Please design the foot of a welded pedestal that holds a welding robot on a workshop floor. A square column stands centred on it: four walls 10 mm thick, 370 mm across the outside, welded on all round. Four M16 floor anchors hold the foot down, and a socket must reach them beside the column. You may use a floor area 700 mm square. Robot and pedestal weigh about 270 kg. Hard moves tip the whole with up to 2 kN m in any direction, and hitting the rotation stop twists it with 2.5 kN m. Concrete dust, spatter and the odd wet floor are normal. We make 1,500 a year.

The foot has to spread a 2 kN m tipping moment to four anchors and offer a flat face for the column's welds. A plain laser-cut plate of S235 does both; it welds well and is painted with the finished pedestal.

It is 600 mm square with 8 mm corner radii. The anchor holes are 18 mm, 262 mm each way from the middle, so they lie 77 mm outside the column and leave room for a socket. Ignoring the weight, two anchors share 2,000/0.562 = 3.6 kN, or 1.8 kN each. Over the 109 mm, diagonally, to the column's corner that bends the plate with 194 N m. On a strip 150 mm wide and 15 thick this is 34 MPa, a seventh of yield.

A 300 mm hole inside the column takes out 8 kg and leaves 25 mm of plate inside the walls.

The part in FreeCAD (millimetres):

```python
"""Pedestal sole. The origin is the middle of the pedestal's top, 286 mm above the floor, and z points up."""

import FreeCAD as App
import Part
from FreeCAD import Vector

SOLE_W = 600
SOLE_T = 15
COLUMN_H = 246.5
TABLE_T = 24.5
STAND = SOLE_T + COLUMN_H + TABLE_T
SOLE_HOLE = 300
CORNER_R = 8
ANCHOR_HOLE = 18  # clearance for M16
ANCHORS = [(-262, -262), (262, -262), (262, 262), (-262, 262)]


def rod(d, start, end, x=0, y=0):
    return Part.makeCylinder(d / 2, end - start, Vector(x, y, start))


sole = Part.makeBox(SOLE_W, SOLE_W, SOLE_T, Vector(-SOLE_W / 2, -SOLE_W / 2, -STAND))
upright = [e for e in sole.Edges if e.BoundBox.ZLength > SOLE_T / 2]
sole = sole.makeFillet(CORNER_R, upright)

sole = sole.cut(rod(SOLE_HOLE, -STAND, 0))
for x, y in ANCHORS:
    sole = sole.cut(rod(ANCHOR_HOLE, -STAND, SOLE_T - STAND, x, y))

result = sole
Part.show(result)
```
